Two control blades of a model submarine stand on opposite sides of its propeller shaft and must turn as one. This part joins them and takes the push of the steering rod. The datum is the point where the blades' axis crosses the shaft's.

- Shaft: 4.95 mm, turning at up to 8,500 rpm, square to the blades' axis.
- Blade stocks: 2.95 mm, inner ends 9.5 mm from the datum, flats 2.4 across and 7 long; removable with a hex key.
- Rod: 2 mm wire. Its crosswise pin, parallel to the stocks, passes 9 to 11 mm from the datum and slides in a straight line, 11 mm to one side of their axis.
- Throw: ±35°, with no chance of the pin escaping.
- Torque from a stalled servo: 0.4 N m at neutral, 1.0 N m at full throw.
- Always wet; 4,000 a year.

The shaft blocks the direct way between the stocks, so the yoke goes round it. A closed ring, 4.6 thick and nearly round in section with a bore of 8.4, clears the shaft by 1.7 mm at neutral and is stiffer in twist than an open bridge. It turns with the blades, so at 35° it stands askew to the shaft and the gap shrinks to 0.4 mm, which is still clear. I estimate 50 MPa per N m in it, so about 50 MPa at worst, still to be tested.

Investment casting gives ring, hubs and tiller in one piece of brass, which stands the water. Both hubs are then reamed to 3 mm in one line, so that the blades line up. Each hub has a thick back with 4 mm of M3 thread, and its set screw bears on the stock's flat.

The pin moves straight while the tiller swings, so its distance from the axis grows from 11 to 11/cos 35° = 13.4 mm. A slot from 9.6 to 14.7 covers that with the pin's radius. It is closed at both ends and 2.1 wide, which leaves 0.1 of play.

CAD program (CadQuery, mm):

```python
"""Yoke."""

import cadquery as cq

STOCK_BORE = 3
YOKE_IN, YOKE_OUT, YOKE_HUB_R, YOKE_BACK, YOKE_SCREW_Z = 6, 17, 3.3, 5.5, 14
YOKE_RING_R, YOKE_RING = 6.5, (4.6, 4.6, 2)  # a closed ring round the shaft: a knock harms a blade and its stock, which can be changed, before the yoke
TILLER_Z, TILLER_T, TILLER_L, TILLER_W, TILLER_CORNER = 9, 2, 16.5, 8, 2.5
SLOT_W, SLOT_FROM, SLOT_TO = 2.1, 9.6, 14.7  # closed at both ends, so that the rod's pin can't leave it


def yoke_casting():
    """Two hubs on the stocks' line z, each with a boss for its set screw, a ring round the shaft, and the tiller."""
    width, height, corner = YOKE_RING
    section = cq.Sketch().rect(width, height).vertices().fillet(corner)
    yoke = (
        cq.Workplane("XY")
        .placeSketch(section.moved(cq.Location((0, YOKE_RING_R, 0))))
        .revolve(360, (0, 0, 0), (1, 0, 0))
    )
    for side in (1, -1):
        end = cq.Workplane("XY", origin=(0, 0, side * YOKE_OUT))
        hub = end.circle(YOKE_HUB_R).extrude(-side * (YOKE_OUT - YOKE_IN))
        boss = (
            end.center(0, -YOKE_BACK / 2)
            .rect(2 * YOKE_HUB_R, YOKE_BACK)
            .extrude(-side * 2 * (YOKE_OUT - YOKE_SCREW_Z))
        )
        yoke = yoke.union(hub).union(boss)
    tiller = (
        cq.Workplane("XY", origin=(0, 0, TILLER_Z))
        .moveTo(-TILLER_W / 2, 0)
        .threePointArc((0, -TILLER_W / 2), (TILLER_W / 2, 0))
        .lineTo(TILLER_W / 2, TILLER_L)
        .lineTo(-TILLER_W / 2, TILLER_L)
        .close()
        .extrude(TILLER_T)
        .edges("|Z and >Y")
        .fillet(TILLER_CORNER)
    )
    return yoke.union(tiller)


bore = cq.Workplane("XY").cylinder(2 * YOKE_OUT, STOCK_BORE / 2)
screws = (
    cq.Workplane("XZ")
    .pushPoints([(0, YOKE_SCREW_Z), (0, -YOKE_SCREW_Z)])
    .circle(3 / 2)  # M3
    .extrude(YOKE_BACK)
)
slot = (
    cq.Workplane("XY", origin=(0, (SLOT_FROM + SLOT_TO) / 2, TILLER_Z))
    .slot2D(SLOT_TO - SLOT_FROM, SLOT_W, 90)
    .extrude(TILLER_T)
)

result = yoke_casting().cut(bore).cut(screws).cut(slot)
```
